A heavy deck plate is screwed down on a welded tube frame. This part gives it a seat and a thread near each of the frame's four middle posts.

- Datum: the post's axis, x along the 50 mm wide top tube, y toward the frame's inside.
- An M8 screw comes down at y = +5, and at x = −63 on two of the posts and x = +63 on the other two. One part should serve both hands.
- The tube's wall is 3 mm, with a 9 mm hole under each screw.
- The deck must be held 5 to 12 mm above the tube, clear of the weld seams.
- Nothing may stand out past the tube's sides.
- Load: 1.5 kN up or down at the screw.
- 400 a year, indoors.

The 9 mm hole leaves the tube no metal for an M8 thread, and its 3 mm wall would hold little more than two turns, so the thread goes into a welded pad. I cut it by laser from 8 mm S235, which gives 8 mm of thread. At 1.5 kN the thread's shear is about 1,500 / (π × 6.8 × 8) = 9 MPa.

A 50 × 50 square sits right over the post and passes the deck's weight straight down. From it a wing 55 mm long and 36 mm wide reaches along the tube to the screw. The wing is set back 14 mm from the outer side.

The pad is flat and its hole goes right through, so turning it over makes the other hand. It is tapped only after welding, which spares the thread from heat and spatter. Corners have a 2 mm radius for the paint.

The part in CadQuery (millimetres):

```python
"""Middle pad."""

import cadquery as cq

WIDTH = 380
TUBE = 50
SIDE_Y = (WIDTH - TUBE) / 2
MID_POST_X = 697
PAD_T, PAD_WING, PAD_SETBACK = 8, 55, 14
DECK_SCREW_Y, MID_DECK_SCREW_X = 160, 634

half, wing = TUBE / 2, -TUBE / 2 - PAD_WING
pad = (
    cq.Workplane("XY")
    .polyline([(-half, -half), (half, -half), (half, half), (wing, half), (wing, PAD_SETBACK - half), (-half, PAD_SETBACK - half)])
    .close()
    .extrude(PAD_T)
    .edges("|Z")
    .fillet(2)
    .faces(">Z")
    .workplane(origin=(MID_DECK_SCREW_X - MID_POST_X, SIDE_Y - DECK_SCREW_Y, PAD_T))
    .hole(8)
)

result = pad
```
